A disc with three swinging blades turns at 3,000 rpm under a mower, sweeping a radius of 109 mm. I need the guard over and around it. It keeps feet and hands away, stops a broken blade (about 1 J) and slides over bumps, lifting the whole deck.

Datum: spindle axis, blades' underside z = 0, travel toward −y.
- The motor's cup stands on top at z = 23, 60 across, with a 27.2 mm neck below it. Four M4 screws from below on a 40 mm circle, at 45°.
- The disc's hub, 34 across, reaches z = 15.
- Wheels: inner faces at x = ±144.
- Drive housings, at full lift: troughs along x, half-round below, centred at y = 118, z = 17; 44 wide from x = ±40, 50 from x = ±77. Outside x = ±105 and behind y = 84, keep clear altogether.
- Nothing forward of y = −115.

Grass must reach the blades standing. Wet clippings, stones, sun from the side. 40,000 a year.

The guard has to be stiff at its rim yet tough, so I mould it in PA6-GF30.

The roof is 3.8 mm thick, with its underside at z = 19.2. That leaves the M4 heads about 1 mm above the hub. The side walls lean outward and pass the blades by about 12 mm.

A rail 9 mm wide at its foot runs 13 mm below the blades, so on gently uneven ground it touches before they do. It is a trough, open upward, which gives a stiff edge with walls near 3 mm.

The walls are cut away in front to let the grass in upright. At the rear corners everything above z = −6 goes, for the drive housings, and only the low rail runs on to close the guard.

The guard alone can't stop a broken blade all round. At blade height there is no wall forward of y = −72, and at the rear corners the rail's top lies 6 mm below the blades, so a blade can fly out over it. The housings leave no room for a higher wall there. So I ask the chassis's designer for a 3 mm screen from the drive housings down, fitted after the deck and 3 mm clear of the rail when the deck stands furthest back. It must run right across from x = −105 to 105, since a piece that leaves at a corner can fly slantwise behind the wall left in the middle; past the screen's ends, the wheels stop it. I ask the shell's designer for a hem 12 mm lower ahead of the wheels, where it now ends 47 mm above the ground. Both must reach down to 35 mm above the ground, 6 mm below the blades at their lowest cut of 41 mm. Driving forward on level ground, the hem then meets any bump too high for the screen. Until both are fitted, this need isn't met, and the mower mustn't run with its blades on.

The 27.6 mm hole in the roof centres the motor's cup by its neck. A raised ring runs round the cup, about 0.5 mm clear of it, and eight radial ribs stiffen the roof round it.

CAD program (build123d, mm):

```python
"""Shield. The dished shield, open at the front, and the guard rail that runs on round the back."""

import math
from build123d import *

WALL = 3.0
DRAFT = 1.0  # degrees
COVE, ROOT = WALL / 2, WALL / 4  # radius of an inside corner between two walls, and at the foot of a rib or boss
GUARD = [(72, -126, 10), (134, -66, 40), (134, 134, 133)]
SHIELD_Z = 19.2
CUP_Z = 23
BLADE_MOTOR_PCD = 40


def whole(half):
    """An outline from its left half."""
    return [*half, *[(-p[0], *p[1:]) for p in reversed(half)]]


def oblong(x0, x1, y0, y1, radius):
    return [(x1, y0, radius), (x1, y1, radius), (x0, y1, radius), (x0, y0, radius)]


def polar(radius, angle, centre=(0, 0)):
    return centre[0] + radius * math.cos(math.radians(angle)), centre[1] + radius * math.sin(math.radians(angle))


def lean(height, draft=DRAFT):
    return abs(height) * math.tan(math.radians(draft))


def outline(corners, z=0.0, inset=0.0, least=0.3):
    """A wire at height z through corners (x, y, radius), set in by inset; no radius falls under least."""
    spots = [Vector(c[0], c[1], z) for c in corners]
    hand = math.copysign(1, sum(a.cross(b).Z for a, b in zip(spots, spots[1:] + spots[:1])))
    arcs = []
    for k, corner in enumerate(corners):
        come, go = (spots[k] - spots[k - 1]).normalized(), (spots[(k + 1) % len(spots)] - spots[k]).normalized()
        turn = math.atan2(come.cross(go).Z, come.dot(go))
        inward = Vector(-come.Y - go.Y, come.X + go.X) * (hand / (1 + come.dot(go)))
        tip = spots[k] + inward * inset
        reach = max(corner[2] - inset * hand * math.copysign(1, turn), least) * abs(math.tan(turn / 2))
        arcs.append((tip - come * reach, come, tip + go * reach) if corner[2] else (tip, None, tip))
    edges = []
    for (start, way, end), following in zip(arcs, arcs[1:] + arcs[:1]):
        edges += [Edge.make_tangent_arc(start, way, end)] if way else []
        edges.append(Edge.make_line(end, following[0]))
    return Wire(edges)


def pad(corners, z0, z1, inset=0.0, draft=DRAFT, least=0.3):
    """An outline drawn from z0 to z1, narrowing by the draft."""
    if not draft:
        return Solid.extrude(Face(outline(corners, z0, inset, least)), (0, 0, z1 - z0))
    return Solid.make_loft([outline(corners, z0, inset, least), outline(corners, z1, inset + lean(z1 - z0, draft), least)], ruled=True)


def lying(edges, *levels):
    """Those of the edges that lie level at one of these heights."""
    return [edge for edge in edges if any(all(abs((edge @ t).Z - z) < 0.01 for t in (0, 0.5, 1)) for z in levels)]


def inside_corners(shape):
    """The edges at which two faces meet in a sharp inside corner."""
    sides = {}
    for face in shape.faces():
        for edge in face.edges():
            sides.setdefault(edge, []).append(face)
    turn = lambda edge, a, b: a.normal_at(edge @ 0.5).cross(b.normal_at(edge @ 0.5)).dot(edge % 0.5)
    return [edge for edge, faces in sides.items() if len(faces) == 2 and turn(edge, *faces) < -0.1]


def swept(corners, section, least=0.3):
    """A section (inset, z) run round an outline; flat faces close its first and last point."""
    return Solid.make_loft([outline(corners, z, inset, least) for inset, z in section], ruled=True)


def turned(profile):
    """A profile (radius, z) or (radius, z, corner radius) revolved about z."""
    return Solid.revolve(Plane.XZ * Face(outline([(*p, 0)[:3] for p in profile])), 360, Axis.Z)


def peg(x, y, z0, z1, d, draft=0.6):
    """A round of diameter d at z0 that narrows by the draft toward z1."""
    return Pos(x, y) * turned([(0, z0), (d / 2, z0), (d / 2 - lean(z1 - z0, draft), z1), (0, z1)])


def rod(x, y, z0, z1, d):
    return Solid.make_cylinder(d / 2, abs(z1 - z0), Plane((x, y, min(z0, z1))))


def rib(a, b, z0, z1, thick=2.0, draft=0.6):
    """A rib from a to b, with its root at z0."""
    across = Vector(a[1] - b[1], b[0] - a[0]).normalized() * (thick / 2)
    return pad([(p[0] + s * across.X, p[1] + s * across.Y, 0) for p, s in ((a, 1), (b, 1), (b, -1), (a, -1))], z0, z1, 0, draft)


def twins(*shapes):
    return [*shapes, *[s.mirror(Plane.YZ) for s in shapes]]


def ring_of(count, *shapes, start=0):
    return [Rot(0, 0, start + 360 * k / count) * s for k in range(count) for s in shapes]


def cut(*shapes):
    add(list(shapes), mode=Mode.SUBTRACT)


SIDEWAYS = Plane.YZ
MOTOR_SCREWS = [polar(BLADE_MOTOR_PCD / 2, a) for a in range(45, 360, 90)]

with BuildPart() as shield:
    add(swept(whole(GUARD), [(16, CUP_Z), (8, -7), (7.8, -10), (2.8, -10), (2.6, -7), (0, -7), (0.03, -10), (1.2, -13), (10.2, -13), (11.2, -7), (18.6, SHIELD_Z)], least=6))
    fillet(lying(shield.edges(), CUP_Z), COVE + WALL)
    fillet(lying(inside_corners(shield.part), SHIELD_Z, -10), COVE)
    cut(SIDEWAYS * pad([(-140, -20, 0), (-58, -20, 0), (-84, SHIELD_Z - 1, 0), (-140, SHIELD_Z - 1, 0)], -150, 150, 0, 0),
        *twins(pad(oblong(30, 150, 85, 150, 0), -6, 30, 0, -2)))
    add([peg(0, 0, CUP_Z - 1, CUP_Z + 3, 66, 2) - peg(0, 0, CUP_Z - 2, CUP_Z + 4, 60.8, -2), *ring_of(8, rib((32, 0), (85, 0), CUP_Z - 1, CUP_Z + 2), start=22.5)])
    cut(turned([(0, 15), (13.8, 15), (13.8, CUP_Z - ROOT), (14.8 + ROOT, CUP_Z + 1), (0, CUP_Z + 1)]), *[rod(*at, 15, 30, 4.5) for at in MOTOR_SCREWS])

result = shield.part
```
